- Front half of a toy robot's hollow head, white. Datum: middle of the seam plane at ear height, z up, millimetres.
- Face window from behind: 20.2 × 27, corners R4, centred at z 0.4. Its flange bears forward on a seat 15.8 ahead of the seam.
- Circuit board behind it: rear-facing supports 11.5 ahead of the seam at x ±12.6, z 3.4, for 2 × 5 screws through a 1 mm board.
- Touch foil, 8 × 8, under the crown, 8.5 ahead of the seam. It must sense a finger through the shell.
- Rear half: 2 × 8 screws at x ±9.8, z 18.4 and x ±12.5, z −7.2, reaching 4.5 past the seam.
- Ear caps, 33 × 26, bridge the seam and bed at x ±15.7. Beyond that outline each has a 6 stud at z 13, a tab down to z −14 and a front tongue, 0.9 thick, that reaches 15.8 ahead of the seam.
- Neck post: 7 shank, 10.4 flange with its underside at z −17.9. The head turns on it with friction.
- Falls of 850 mm; 70 N pull on the neck.
- 200,000 a year.

This is a visible shell with many seats inside, so it is moulded in white ABS with a nominal wall of 1.5 mm. Everything inside faces the seam, and one core can form it. Below the ear recesses, though, the cheeks stand well outside the band of the head: behind a plain core they would be about 3.3 mm thick, over twice the nominal wall, and would show sink marks. So the core is carried out there to leave 2 to 2.5 mm, and about 1.2 mm behind the lower edges of the recesses. The rear half's cheeks have the same section at the seam, and its designer is asked to carry that core out likewise.

The window's opening has a thick rim behind it, whose rear face is the seat for the flange. Two 4 mm bosses carry the board, and four more take the head screws in 1.6 mm pilots. The upper two are joined to the corners of the shell.

Under the crown a flat pad takes the foil, with about 3 mm of plastic between copper and finger.

A lip 0.7 thick and 0.8 high runs along the seam over the crown and beside the neck, and locates the rear half. Beside the neck it ends at x ±9, where the core widens into the cheeks; what is left of it fits the rear half's groove as before. The floor is thickened round the neck, where half a bore grips the 7 mm shank by 0.08 mm. The ear caps slide from the seam into recesses in the side walls, which are open behind them; a groove at the front of each recess holds the cap's tongue.

The part in FreeCAD (millimetres):

```python
"""Head front."""

import math
import FreeCAD as App
import Part
from FreeCAD import Vector


class Form:
    """A rounded half body that rises from its parting plane, where u runs across and v up."""
    tip = (0, 0)  # u, v of the crown
    widest = (0, 3)  # u, v at which the outline is highest and widest

    def __init__(self, box, corners, depth, full):
        self.box = box  # u0, u1, v0, v1 at the parting
        self.corners = corners  # fullness at top right, top left, bottom left, bottom right: 2 is an ellipse, 6 nearly square
        self.depth = depth
        self.full = full  # fullness along the depth, on the sides u0, u1, v0, v1


# Frames in which u, v and the height are x, y and z
XY = App.Placement()
FRONT = App.Placement(Vector(0, 0, 0), App.Rotation(Vector(1, 0, 0), 90))
SIDE = App.Placement(Vector(0, 0, 0), App.Rotation(Vector(1, 1, 1), 120))
SKIN_DRAFT = 1.5
DRAFT = 1
PIN_DRAFT = 0.7
GAP, PLAY = 0.1, 0.2  # GAP on each side of window and ear caps; PLAY on the radius at the top of the neck's bore
PILOT_D = 1.6
BOSS_D = 4
LEAD_IN = 0.3
GRIP = 0.08
SEAT_FLARE = 18
HEAD_Z, HEAD_WALL = 96, 1.5
BAND_FRONT = Form((-15.9, 15.9, -19.3, 23.4), (4, 4, 3.4, 3.4), 22.2, (4.8, 4.8, 4.4, 3))
CHEEK_FRONT = Form((-19.5, 19.5, -20.3, 19.2), (4.4, 4.4, 2.9, 2.9), 18.4, (6, 6, 4, 3.4))
HEAD_ROOM = (-15, 15, -18.5, 21.9)
HEAD_ROOM_CORNERS = (3.5, 3.5, 3.2, 3.2)
CHEEK_WALL, CHEEK_CORE = 2, (-14.3, 14.3, -20, -10)  # the core's reach into the cheeks; leaves 1.2 behind the ear recesses
CREST_W, CREST_H, CREST_FRONT, CREST_R = 10.8, 0.6, 13.8, 2.2
LIP_W, LIP_H, LIP_END = 0.7, 0.8, 9  # beside the neck the lip ends where the core widens into the cheeks
UPPER_SCREWS, LOWER_SCREWS = [(9.8, 18.4), (-9.8, 18.4)], [(12.5, -7.2), (-12.5, -7.2)]
HEAD_SCREWS = UPPER_SCREWS + LOWER_SCREWS
HEAD_SEAT = 3.5
HEAD_SCREW_L = 8
WINDOW_W = 20.2
WINDOW_H = 27
WINDOW_R = 4
WINDOW_Z = 0.4
WINDOW_SEAT = 15.8
WINDOW_WALL = 1.2
BOARD_T = 1
BOARD_Y = 11.5
BOARD_HOLE_X = 12.6
BOARD_HOLE_UP = 3
BOARD_SCREW_L = 5
FOIL_W = 8
FOIL_AT = (-8.5, 20.4)
FOIL_TILT = 14
EAR_SEAT = 15.7
EAR_TONGUE = (-15.8, 19.2, -1.8, 5)
EAR_TONGUE_T = 0.9
EAR_OUTLINE = [(0, 13.2, 40), (-13.8, 12.4, 5.5), (-14.8, 0, 50), (-13.4, -12.4, 5.5), (0, -13.1, 40), (17.4, -11.8, 8), (18.5, -0.5, 30), (17.4, 11.2, 8)]
EAR_OPENING = (-11.5, 15.2)
EAR_STUD_D = 6
EAR_STUD_Z = 13
EAR_TAB = (-5.2, 10, -14, -9.6)
NECK_Z = 75.4
NECK_D = 7
NECK_FLANGE_D = 10.4
NECK_UP = 2.7
NECK_PAD_W = 12.6


def tan(degrees):
    return math.tan(math.radians(degrees))


def inset(box, by):
    return box[0] + by, box[1] - by, box[2] + by, box[3] - by


def spline(points, first, last):
    """A smooth cubic through points at parameters 0, 1, 2..., with its derivatives at both ends."""
    end = len(points) - 1
    poles = [points[0], points[0] + first * (1 / 3)] + points[1:-1] + [points[-1] - last * (1 / 3), points[-1]]
    for _ in range(45):  # settles the inner poles
        for i in range(1, end):
            a = 1 / 4 if i == 1 else 1 / 6
            c = 1 / 4 if i == end - 1 else 1 / 6
            poles[i + 1] = (points[i] - poles[i] * a - poles[i + 2] * c) * (1 / (1 - a - c))
    curve = Part.BSplineCurve()
    curve.buildFromPolesMultsKnots(poles, [4] + [1] * (end - 1) + [4], [float(i) for i in range(end + 1)], False, 3)
    return curve.toShape()


def outline(form, box, height=0):
    """The form's outline, fitted into box at a height over the parting plane."""
    u0, u1, v0, v1 = form.box
    um, vm = form.widest
    points = []
    for k in range(28):
        turn = (k + 0.5) / 28 * 2 * math.pi
        turn += 0.07 * math.sin(4 * turn)  # closer together at the corners
        c, s, n = math.cos(turn), math.sin(turn), form.corners[k // 7]
        size = (abs(c) ** n + abs(s) ** n) ** (-1 / n)
        c, s = c * size, s * size
        u = um + c * (u1 - um if c > 0 else um - u0)
        v = vm + s * (v1 - vm if s > 0 else vm - v0)
        points.append(Vector(box[0] + (u - u0) / (u1 - u0) * (box[1] - box[0]), -height, box[2] + (v - v0) / (v1 - v0) * (box[3] - box[2])))
    ring = points * 3

    def way(k):
        return ((ring[k + 1] - ring[k - 1]) * 8 - (ring[k + 2] - ring[k - 2])) * (1 / 12)

    return Part.Wire([spline(ring[k:k + 15], way(k), way(k + 14)) for k in (7, 21)])


def skin(form, wall=0.0):
    """The form as one loft, with draft from the parting on. With wall: the room inside it, which reaches past the parting; a negative wall grows it."""
    box, depth, tip = inset(form.box, wall), form.depth - wall, form.tip
    mean, count, rows = sum(form.full) / 4, 12, []
    for k in range(-1 if wall > 0 else 0, count):
        turn = math.radians(80) * k / (count - 1)
        rise = math.sin(turn) * (math.cos(turn) ** mean + abs(math.sin(turn)) ** mean) ** (-1 / mean)
        sides = inset(box, tan(SKIN_DRAFT) * rise * depth)
        sides = [tip[i // 2] + (side - tip[i // 2]) * (1 - max(rise, 0) ** n) ** (1 / n) for i, (side, n) in enumerate(zip(sides, form.full))]
        rows.append(outline(form, sides, rise * depth))
    return Part.makeLoft(rows, True, False, False, 8)


def posts(plane, spots, d, start, end, taper=0.0):
    """Round bosses, pegs or holes square to plane: d across at start, widening by the angle taper toward end."""
    way = plane.Rotation.multVec(Vector(0, 0, math.copysign(1, end - start)))
    places = [plane.multVec(Vector(u, v, start)) for u, v in spots]
    length = abs(end - start)
    return [Part.makeCone(d / 2, d / 2 + tan(taper) * length, length, at, way) if taper else Part.makeCylinder(d / 2, length, at, way) for at in places]


def mouths(plane, spots, d, at, way):
    """Lead-ins for holes that run from the height at toward way."""
    return posts(plane, spots, d + 2 * LEAD_IN, at, at + way * (LEAD_IN + 0.1), -45)


def pilots(plane, spots, mouth, floor, d=PILOT_D):
    """Cored holes for thread-forming screws, with a lead-in."""
    return posts(plane, spots, d - 0.05, floor, mouth, PIN_DRAFT) + mouths(plane, spots, d, mouth, math.copysign(1, floor - mouth))


def polygon(points):
    return Part.makePolygon([Vector(u, v, 0) for u, v in points + points[:1]])


def rounded(points, radius=0, grow=0.0):
    """A convex polygon of (u, v) or (u, v, its own corner radius) points, counterclockwise."""
    points = [(*p, radius)[:3] for p in points]
    corners = []
    for before, (u, v, r), after in zip(points[-1:] + points[:-1], points, points[1:] + points[:1]):
        n1 = Vector(v - before[1], before[0] - u, 0).normalize()
        n2 = Vector(after[1] - v, u - after[0], 0).normalize()
        middle = (n1 + n2).normalize()
        centre = Vector(u, v, 0) - middle * (r / middle.dot(n1))
        corners.append([centre + n * (r + grow) for n in (n1, middle, n2)])
    edges = []
    for corner, after in zip(corners, corners[1:] + corners[:1]):
        edges += [Part.Arc(*corner).toShape(), Part.LineSegment(corner[2], after[0]).toShape()]
    return Part.Wire(edges)


def oblong(box, radius=0):
    points = [(box[0], box[2]), (box[1], box[2]), (box[1], box[3]), (box[0], box[3])]
    return rounded(points, radius) if radius else polygon(points)


def slot(a, b, r):
    """A slot of radius r round the centres a and b."""
    along = (b - a).normalize() * r
    side = Vector(-along.y, along.x, 0)
    return Part.Wire([
        Part.Arc(b - side, b + along, b + side).toShape(),
        Part.LineSegment(b + side, a + side).toShape(),
        Part.Arc(a + side, a - along, a - side).toShape(),
        Part.LineSegment(a - side, b - side).toShape(),
    ])


def both_sides(points):
    return points + [(-u, v) for u, v in points[::-1]]


def prism(profile, plane, start, end):
    """profile, drawn square to plane from start to end."""
    bar = Part.Face(profile.translated(Vector(0, 0, start))).extrude(Vector(0, 0, end - start))
    return bar.transformed(plane.toMatrix())


def tapered(profile, plane, start, end, taper):
    """A prism that narrows by the angle taper; profile(grow) gives its section."""
    first = profile(0).translated(Vector(0, 0, start))
    last = profile(-tan(taper) * abs(end - start)).translated(Vector(0, 0, end))
    return Part.makeLoft([first, last], True, True).transformed(plane.toMatrix())


def saddle(d):
    """Section of a split seat that grips a journal of d. Its mouths flare toward the seam, which lies along u"""
    r, flare = (d - GRIP) / 2, math.radians(SEAT_FLARE)
    u, v, mouth = r * math.cos(flare), r * math.sin(flare), r / math.cos(flare)
    edges = []
    for s in (1, -1):
        low, tip, high = Vector(s * u, -s * v, 0), Vector(s * mouth, 0, 0), Vector(s * u, s * v, 0)
        edges += [
            Part.LineSegment(low, tip).toShape(),
            Part.LineSegment(tip, high).toShape(),
            Part.Arc(high, Vector(0, s * r, 0), Vector(-s * u, s * v, 0)).toShape(),
        ]
    return Part.Wire(edges)


ROOM_FRONT = Form(inset(HEAD_ROOM, -HEAD_WALL), HEAD_ROOM_CORNERS, BAND_FRONT.depth, BAND_FRONT.full)


def window_outline(grow=0.0):
    return oblong(inset((-WINDOW_W / 2, WINDOW_W / 2, WINDOW_Z - WINDOW_H / 2, WINDOW_Z + WINDOW_H / 2), -grow), WINDOW_R + grow)


def ear_tab(grow=0.0):
    y0, y1, z0, z1 = inset(EAR_TAB, -grow)
    return rounded([(y0, z1), (y0, z0 - y0 * tan(SKIN_DRAFT)), (0, z0), (y1, z0 + y1 * tan(SKIN_DRAFT)), (y1, z1)], 1.2 + grow)


def ear_outline(grow=0.0):
    return rounded(EAR_OUTLINE, grow=grow)


def ear_seats():
    """Recesses for the ear caps, with a groove at each end for their tongues"""
    reach, out = EAR_TONGUE[1] + 0.5, EAR_SEAT + 8
    rise = reach * tan(PIN_DRAFT)
    ledge = EAR_SEAT - rise
    seat = prism(ear_outline(GAP), SIDE, ledge, out)
    seat = seat.fuse(prism(oblong(inset(EAR_TONGUE, -GAP), 0.8 + GAP), SIDE, ledge, EAR_SEAT + EAR_TONGUE_T + GAP))
    seat = seat.fuse(posts(SIDE, [(0, EAR_STUD_Z)], EAR_STUD_D + 2 * GAP, ledge, out))
    seat = seat.fuse(prism(ear_tab(GAP), SIDE, ledge, out)).removeSplitter()
    seat = seat.cut(prism(polygon([(ledge + rise, -reach), (ledge + 0.01, 0), (ledge + rise, reach), (ledge - 1, reach), (ledge - 1, -reach)]), XY, -20, 20))
    return [seat, seat.mirror(Vector(0, 0, 0), Vector(1, 0, 0))]


def ear_openings():
    """The side walls are open behind the ear caps"""
    opening = prism(ear_outline(-0.5), SIDE, EAR_SEAT - 6, EAR_SEAT + 0.5)
    opening = opening.common(Part.makeBox(30, EAR_OPENING[1] - EAR_OPENING[0], 40, Vector(0, EAR_OPENING[0], -20)))
    return [opening, opening.mirror(Vector(0, 0, 0), Vector(1, 0, 0))]


def neck_seat():
    """The head's halves grip the neck post under its flange"""
    z, flange = NECK_Z - HEAD_Z + NECK_UP, NECK_FLANGE_D / 2 + 0.3
    profile = [(0, z - GAP), (NECK_D / 2 + PLAY, z - GAP), (flange, z), (flange + 0.2, z + 3), (0, z + 3)]
    face = Part.Face(Part.makePolygon([Vector(r, 0, a) for r, a in profile + profile[:1]]))
    seat = face.revolve(Vector(0, 0, 0), Vector(0, 0, 1), 360)
    return seat.fuse(prism(saddle(NECK_D), XY, z - NECK_UP - 0.3, z))


def neck_pad():
    """Thickens the floor round the neck post"""
    z = NECK_Z - HEAD_Z + NECK_UP + GAP
    return tapered(lambda grow: oblong(inset((-NECK_PAD_W / 2, NECK_PAD_W / 2, z - 2, z), -grow)), FRONT, -2, 16, -DRAFT)


def lip():
    """The stepped lip of the seam, over the crown and either side of the neck"""
    body = Part.Face(outline(ROOM_FRONT, inset(HEAD_ROOM, -LIP_W))).extrude(Vector(0, LIP_H, 0))
    gaps = [
        (-20, 20, EAR_TAB[2] - 0.6, EAR_STUD_Z + EAR_STUD_D / 2 + 0.8),
        (-NECK_FLANGE_D / 2 - 1.5, NECK_FLANGE_D / 2 + 1.5, -22, 0),
        (-20, -LIP_END, -22, 0),
        (LIP_END, 20, -22, 0),
    ]
    for gap in gaps:
        body = body.cut(prism(oblong(gap), FRONT, -LIP_H - 1, 1))
    return body


def screw_bosses(d, start):
    """The upper two are joined fully to their corners; the lower two stand beside the window"""
    bosses = posts(FRONT, LOWER_SCREWS, d, start, 26, PIN_DRAFT)
    for x, z in UPPER_SCREWS:
        a, b = Vector(x, z, 0), Vector(x + math.copysign(3, x), z + 4, 0)
        bosses.append(tapered(lambda grow: slot(a, b, d / 2 + tan(DRAFT) * 26 + grow), FRONT, 26 + start, start, DRAFT))
    return bosses


def head_shell():
    plan = rounded(both_sides([(CREST_W / 2 - CREST_FRONT * tan(DRAFT), -CREST_FRONT), (CREST_W / 2 + 4 * tan(DRAFT), 4)]), CREST_R)
    crest = skin(BAND_FRONT, -CREST_H).common(prism(plan, XY, 10, 30))
    return crest.fuse(skin(BAND_FRONT)).fuse(skin(CHEEK_FRONT))


def cheek_core():
    """Carries the core out into the cheeks below the ear recesses, against sink marks"""
    reach = tapered(lambda grow: oblong(inset(CHEEK_CORE, -grow)), FRONT, -1.5, CHEEK_FRONT.depth, DRAFT)
    return skin(CHEEK_FRONT, CHEEK_WALL).common(reach)


def window_opening():
    return tapered(lambda grow: window_outline(GAP + 3 * tan(DRAFT) + grow), FRONT, WINDOW_SEAT - 3, BAND_FRONT.depth + 2, DRAFT)


FOIL_PLACE = App.Placement(Vector(0, *FOIL_AT), App.Rotation(Vector(1, 0, 0), FOIL_TILT))
BOARD_SCREWS = [(s * BOARD_HOLE_X, WINDOW_Z + BOARD_HOLE_UP) for s in (1, -1)]

room = skin(ROOM_FRONT, HEAD_WALL).fuse([cheek_core(), *ear_openings()])
room = room.cut([*screw_bosses(BOSS_D, -LIP_H), neck_pad()])
room = room.cut(tapered(lambda grow: window_outline(WINDOW_WALL + 0.3 + grow), FRONT, BAND_FRONT.depth, WINDOW_SEAT, DRAFT))  # window seat
room = room.cut(posts(FRONT, BOARD_SCREWS, BOSS_D, BOARD_Y, BAND_FRONT.depth, PIN_DRAFT))
room = room.cut(prism(polygon(both_sides([(FOIL_W / 2 + 0.6, FOIL_W / 2 + 0.6), (FOIL_W / 2 + 1, -FOIL_W)])), FOIL_PLACE, 0, 4))  # flat for the foil

front = head_shell().fuse(lip())
front = front.cut(room)
front = front.cut([window_opening(), neck_seat(), *ear_seats()])
front = front.cut(pilots(FRONT, HEAD_SCREWS, -LIP_H, HEAD_SCREW_L - HEAD_SEAT + 0.6) + pilots(FRONT, BOARD_SCREWS, BOARD_Y, BOARD_Y + BOARD_SCREW_L - BOARD_T + 0.6))

result = front.removeSplitter()
Part.show(result)
```
